Each end of a rover's balance bar needs a fitting that takes a tie rod. Datum: the centre of the rod's ball joint, with X outboard along the bar.

The bar is a 30 mm square tube, 24 mm inside, that ends 19 mm inboard of the datum. Its top and bottom walls each have a 5.1 mm hole for an M5 screw, 39 mm inboard of the datum.

The rod end has a 24 mm eye and a ball 12 mm wide with an 8 mm bore. A 5 mm spacer lies above and below the ball, and an upright M8 bolt passes through them all. The rod leaves toward the rear and swings about 5° to either side. It pushes or pulls with up to 925 N.

A wheel drive passes close by, so stay within 20 mm outboard of the datum. Two a year.

The bolt should be held on both sides of the ball, so this is a fork with a spigot, milled in one piece from square 6061 bar. Welding it to the tube would soften the bar near its end; a spigot and two screws don't.

The spigot is 23.6 mm square and 30 mm long, which leaves 0.4 mm in the tube. At its root the rod gives 925 × 19 = 17.6 N·m, only 8 MPa, so fit sets the sizes here, not strength. A 5 mm thread runs right through it for the two screws.

The head is 35 mm square and butts against the tube's end. Its slot is 22.1 mm high, for ball and spacers with 0.1 mm to spare, and is open front, rear and outboard, so that the rod can swing. The slot's floor is 14 mm behind the bolt and clears the eye by 2 mm. The nose ends 12 mm outboard, well inside the limit.

The part in CadQuery (millimetres):

```python
"""Bar fork. The rod end's centre is the origin; X points outboard."""

import cadquery as cq

LEAD_IN = 0.5
FORK, FORK_BACK, FORK_NOSE, FORK_SLOT, FORK_THROAT = 35, 19, 12, 22.1, 14
PLUG, PLUG_L, PLUG_R, PLUG_SCREW = 23.6, 30, 2, 39  # the fork's spigot in the bar
EYE_BORE = 8

plug = (
    cq.Workplane("YZ", origin=(-FORK_BACK, 0, 0))
    .rect(PLUG, PLUG)
    .extrude(-PLUG_L)
    .edges("|X")
    .fillet(PLUG_R)
    .faces("<X")
    .chamfer(LEAD_IN)
)
slot = cq.Workplane("XY", origin=(-FORK_THROAT, 0, 0)).box(
    FORK, FORK, FORK_SLOT, centered=(False, True, True)
)
eye = cq.Workplane("XY").circle(EYE_BORE / 2 + 0.05).extrude(FORK, both=True)
screw = cq.Workplane("XY").center(-PLUG_SCREW, 0).circle(5 / 2).extrude(FORK, both=True)  # M5

fork = (
    cq.Workplane("YZ", origin=(-FORK_BACK, 0, 0))
    .rect(FORK, FORK)
    .extrude(FORK_BACK + FORK_NOSE)
    .union(plug)
    .cut(slot)
    .cut(eye)
    .cut(screw)
)

result = fork
```
